Needed: 400 a year of the upright wall between a drawer stack and a cupboard.

Datum: lower end and the cabinet's rear plane.

- Fits between boards 417 mm apart, 19 mm thick; front at depth 425 including a 1 mm band. A flat back panel passes behind it at depth 5.
- Ends: 8 x 30 dowels at depths 68, 164, 260, 356, with 11 mm in the neighbour.
- Drawer face, on the left seen from the front: 3.5 mm runner screws, 15.5 mm deep, at heights 52.4, 204.4, 356.4 and depths 40.5, 215.5, 390.5; 6 mm stop-rail dowels, 10 mm deep, at heights 107, 259 and depths 332, 356.
- Cupboard face: 5 mm shelf pins, 8 mm long, at height 187.5 and depths 40 and 370, movable 32 mm up or down; 2.9 mm catch screws, 13 mm deep, at heights 363 and 393, depth 418.3.
- Loads: 100 N forward at a stop rail, 30 N on a shelf pin, 20 N on the catch.

Both faces carry fittings, so the main question is whether holes from opposite sides meet. In a 19 mm board a 16.5 mm runner pilot and a 10 mm pin hole would overlap in depth. Their nearest centres are 15 mm apart, which leaves about 11 mm of wood between them.

The board is veneered plywood, ash on both faces with the grain upright, 417 mm high. It runs from depth 5 to depth 424, and the front band completes it. Because it ends in front of the back panel, it needs no rebate, and the panel can be pinned into its rear edge.

Each shelf pin gets three holes, 32 mm apart, so the shelf moves without tools. The catch pilots are only 2 mm across, as they lie less than 6 mm from the board's front edge.

The router bores one face, then the other. The end holes are done in a jig, 20 mm deep.

The model, in FreeCAD:

```python
"""Divider, lying flat: x runs up the board from its mid-height, 208.5 mm above the lower end.

y = 0 is the cabinet's rear plane, with the front toward -y; z = 0 is the drawer face.
"""

import FreeCAD as App
import Part
from FreeCAD import Vector

LEFT, RIGHT = -1, 1
HANDS = (LEFT, RIGHT)
BOARD = 19  # plywood, bought with ash veneer on both faces
BAND = 1
REBATE_D = 5
DOWEL_D, DOWEL_L, DOWEL_FACE = 8, 30, 11  # base; the last is its length in a board's face
PEG_D = 6
PEG_FRONT = 10
GLUE_ROOM = 1
PILOT = {3: 2, 3.5: 2.5, 4: 2.8, 5: 3.5}  # drill for each size of wood screw
PILOT_DEPTH, PILOT_DEEP = 15, 16.5  # for the catch; for the runners
LEG_H = 175
BASE_H, BASE_D = 455, 425
BASE_TOP, BASE_MID = LEG_H + BASE_H, LEG_H + BASE_H / 2
UPRIGHT_H = BASE_H - 2 * BOARD
DOWEL_REAR, DOWEL_PITCH = 68, 96
DOWEL_Y = [-DOWEL_REAR - k * DOWEL_PITCH for k in range(4)]
CUPBOARD_SHELF_D, CUPBOARD_SHELF_Z = 400, 386
SUPPORT_D, SUPPORT_DEPTH, SUPPORT_UP = 5, 10, 4.5  # 5 mm shelf support
SUPPORT_IN, SUPPORT_PITCH = 35, 32  # spare holes above and below
TOP_REVEAL = 5
STANDOFF = 2.5
FRONT_Y = -BASE_D - STANDOFF  # inner faces of the drawer fronts and the door
FRONT_TOP = BASE_TOP - TOP_REVEAL
DRAWER_PITCH, FRONT_H = 152, 129
BOX_L, BOX_H, BOX_T, BOX_UP, BOX_TAIL = 420, 90, 12, 9, 14
RUNNER_L = 412
RUNNER_PLAY = 0.8
RUNNER_NOSE = 6
RUNNER_PITCH = 175
BOX_BACK = BOX_L - BOX_TAIL - BOX_T  # from the front to the back's inner face
DRAWER_Z = [FRONT_TOP - FRONT_H - k * DRAWER_PITCH for k in range(3)]  # lower edges of the fronts
RUNNER_Y = FRONT_Y + RUNNER_NOSE + RUNNER_L / 2
RUNNER_Z = [z + BOX_UP + (BOX_H + RUNNER_PLAY) / 2 for z in DRAWER_Z]
TRAVEL = 280
BUTTON_T = 8
STOP_W = 45
STOP_T = 12
STOP_PEG_Y = (-12, 12)
STOP_Y = FRONT_Y + BOX_BACK - BUTTON_T - TRAVEL - STOP_W / 2
STOP_Z = [BASE_TOP - BOARD - k * DRAWER_PITCH for k in (1, 2)]  # tops of the rails
PULL_Z = 572
CATCH_SCREWS = 30
CATCH_BACK = 8
STRIKE_T = 1.2


def support_holes(middle, shelves, depth, steps=(-1, 0, 1)):
    rows = (-REBATE_D - SUPPORT_IN, -REBATE_D - depth + SUPPORT_IN)
    return [
        Vector(z - SUPPORT_UP - middle + k * SUPPORT_PITCH, y, -BOARD) for z in shelves for y in rows for k in steps
    ]


CUPBOARD_HOLES = support_holes(BASE_MID, [CUPBOARD_SHELF_Z], CUPBOARD_SHELF_D)
RUNNER_HOLES = [Vector(z - BASE_MID, RUNNER_Y + k * RUNNER_PITCH, 0) for z in RUNNER_Z for k in (-1, 0, 1)]
STOP_HOLES = [Vector(z - STOP_T / 2 - BASE_MID, STOP_Y + y, 0) for z in STOP_Z for y in STOP_PEG_Y]
CATCH_HOLES = [
    Vector(PULL_Z - BASE_MID + s * CATCH_SCREWS / 2, FRONT_Y + STRIKE_T + CATCH_BACK, -BOARD) for s in HANDS
]


def drill(board, places, direction, diameter, depth):
    return board.cut([Part.makeCylinder(diameter / 2, depth, place, direction) for place in places])


def make_upright(depth):
    board = Part.makeBox(UPRIGHT_H, depth - BAND, BOARD, Vector(-UPRIGHT_H / 2, BAND - BASE_D, -BOARD))
    for end in HANDS:
        places = [Vector(end * UPRIGHT_H / 2, y, -BOARD / 2) for y in DOWEL_Y]
        board = drill(board, places, Vector(-end, 0, 0), DOWEL_D, DOWEL_L - DOWEL_FACE + GLUE_ROOM)
    return board


board = make_upright(BASE_D - REBATE_D)  # it ends in front of the back
board = drill(board, RUNNER_HOLES, Vector(0, 0, -1), PILOT[3.5], PILOT_DEEP)
board = drill(board, STOP_HOLES, Vector(0, 0, -1), PEG_D, PEG_FRONT + GLUE_ROOM)
# toward the cupboard
board = drill(board, CUPBOARD_HOLES, Vector(0, 0, 1), SUPPORT_D, SUPPORT_DEPTH)
board = drill(board, CATCH_HOLES, Vector(0, 0, 1), PILOT[3], PILOT_DEPTH)

result = board
Part.show(result)
```
